The suspension of a pallet robot pivots on a 20 mm pin between two upright steel lugs on the leg's floor. The outer lug needs bracing to the side wall beside it, so that its load does not bend the thin floor.

Interfaces, from the pin's axis and the floor's top face:

- The lug's outer face and the wall's inner face are parallel, 63.3 mm apart.
- The pin's axis is 36 mm above the floor.
- The lug is 90 mm wide at the floor and narrows evenly to 40 mm at 60 mm height.
- A circlip goes on the pin at the lug's outer face; keep 15 mm round the axis free.
- A cable passes the wall in a 10 mm hole, 30 mm from the pin's axis toward the drive wheel and 12.5 mm above the floor. Its rubber bush has a 14 mm flange on the wall's inner face.
- Upward load on this lug: 3.3 kN with a full pallet.
- Lug, floor and wall are weldable structural steel.
- Yearly need: 600.

This brace works as a short deep beam between lug and wall. A rectangle of 10 mm S355 does that, laser-cut and welded on three sides to lug, floor and wall.

It is 63.3 mm long to fill the gap and 46 mm high, so it reaches 10 mm above the pin's axis. If it carried the whole 3.3 kN to the wall as a cantilever, the moment would be 209 N m. Its section modulus is 10 × 46²/6 = 3527 mm³, which gives 59 MPa. The floor's help comes on top.

The plate stands on the side of the pin away from the drive wheel, clear of the cable's hole, with its near face 19 mm from the axis. The circlip can still be fitted there, and the plate needs no cut-out.

The part in CadQuery (millimetres):

```python
"""Outer gusset, drawn lying flat.

x is counted from the robot's middle plane out toward the wall, and y from the ground up:
the floor's top face is at y = 39 and the pin's axis at y = 75. z is the plate's thickness.
"""

import cadquery as cq

WIDTH = 1102
CLEARANCE = 33
BUMPER_T = 12
SKIN_Y = WIDTH / 2 - BUMPER_T
SKIN_T = 3
PLATE = 6
THICK = 10
FLOOR_Z = CLEARANCE + PLATE
WALL_Y = SKIN_Y - SKIN_T
INNER_Y = WALL_Y - PLATE
WHEEL_D = 150
AXLE_Z = WHEEL_D / 2
ROCKER_Y = 425
HUB_L = 60
PIVOT_GRIP = HUB_L + 3.4 + 2 * THICK

wall = INNER_Y
lug = ROCKER_Y + PIVOT_GRIP / 2

gusset = (
    cq.Workplane("XY")
    .moveTo(lug, FLOOR_Z)
    .lineTo(wall, FLOOR_Z)
    .lineTo(wall, AXLE_Z + 10)
    .lineTo(lug, AXLE_Z + 10)
    .close()
    .extrude(THICK)
)

result = gusset
```
